A small classroom robot needs an upper platform for its controller and for the servo that turns its distance sensor. Positions are from the platform's centre, x to the rear, in mm.

1. It rests on four posts with M3 threads at (±61.5, ±30).
2. Controller board, on M2.5 screws and 2 mm spacers: (49.53, -20.32), (1.27, -19.05), (44.45, 31.75), (16.51, 31.75). Its live solder joints face down. Its front edge is at x = -1.3.
3. A servo, 12.2 mm along x and 22.8 mm along y, hangs through at (-44, 0). A separate plate on top holds it, fixed by M3 at (-67, ±10).
4. Two M2 nuts, 4 mm across flats and 1.6 mm high, sit under that plate at (-44, ±13.9), where no spanner reaches.
5. Motor leads with plugs of 7.2 x 4.8 mm and the servo's lead come up between servo and controller.
6. It carries about 0.1 kg, indoors. 3,000 a year.

With live joints less than 2 mm above it, the platform should be an insulator. The load is tiny and every feature is a through-cut, so I laser it from 3 mm acrylic with no tooling. It measures 143 x 75 mm, which leaves 10 mm from the centres of the post holes to the ends.

The servo's window is 13.5 x 23.6 mm, a little over the case. At each end it runs on into a hexagonal pocket 4.3 mm across flats. The pocket stops an M2 nut from turning where no spanner fits, and the 3 mm sheet swallows its 1.6 mm height. The same cut gives the servo's lead a way past.

One 13 mm hole at x = -17 takes the leads of both motors and the servo. A motor plug is 8.7 mm across its corners, so it passes even with other wires already in the hole. M3 holes are 3.4 mm and M2.5 holes 2.9 mm.

The part in build123d (millimetres):

```python
"""Deck."""

from build123d import *

M2_5_CLEAR = 2.9
M3_CLEAR = 3.4
POST_X = 61.5
POST_Y = 30
POSTS = [(sx * POST_X, sy * POST_Y) for sx in (-1, 1) for sy in (-1, 1)]
DECK_L, DECK_WIDTH, DECK_T, DECK_R = 143, 75, 3, 1.5
WIRE_HOLE_X, WIRE_HOLE_D = -17, 13
DECK_WINDOW, NUT_POCKET = (13.5, 23.6), 4.3
ADAPTER_SCREW_X = -67
ADAPTER_SCREW_Y = 10
SERVO_X = -44
SERVO_HOLES = 27.8
BOARD_X = 25.4
UNO_HOLES = [(24.13, -20.32), (-24.13, -19.05), (19.05, 31.75), (-8.89, 31.75)]


def deck_outline():
    with BuildSketch() as deck:
        RectangleRounded(DECK_L, DECK_WIDTH, DECK_R)
        with Locations(*POSTS, *[(ADAPTER_SCREW_X, s * ADAPTER_SCREW_Y) for s in (-1, 1)]):
            Circle(M3_CLEAR / 2, mode=Mode.SUBTRACT)
        with Locations(*[(BOARD_X + x, y) for x, y in UNO_HOLES]):
            Circle(M2_5_CLEAR / 2, mode=Mode.SUBTRACT)
        with Locations((WIRE_HOLE_X, 0)):
            Circle(WIRE_HOLE_D / 2, mode=Mode.SUBTRACT)
        with Locations((SERVO_X, 0)):  # for the servo, with a pocket that passes its lead and holds each of its nuts
            RectangleRounded(*DECK_WINDOW, 0.5, mode=Mode.SUBTRACT)
            Rectangle(NUT_POCKET, SERVO_HOLES, mode=Mode.SUBTRACT)
            with GridLocations(0, SERVO_HOLES, 1, 2):
                RegularPolygon(NUT_POCKET / 2, 6, major_radius=False, rotation=90, mode=Mode.SUBTRACT)
    return deck.sketch


with BuildPart() as deck:
    extrude(deck_outline(), amount=DECK_T)

result = deck.part
```
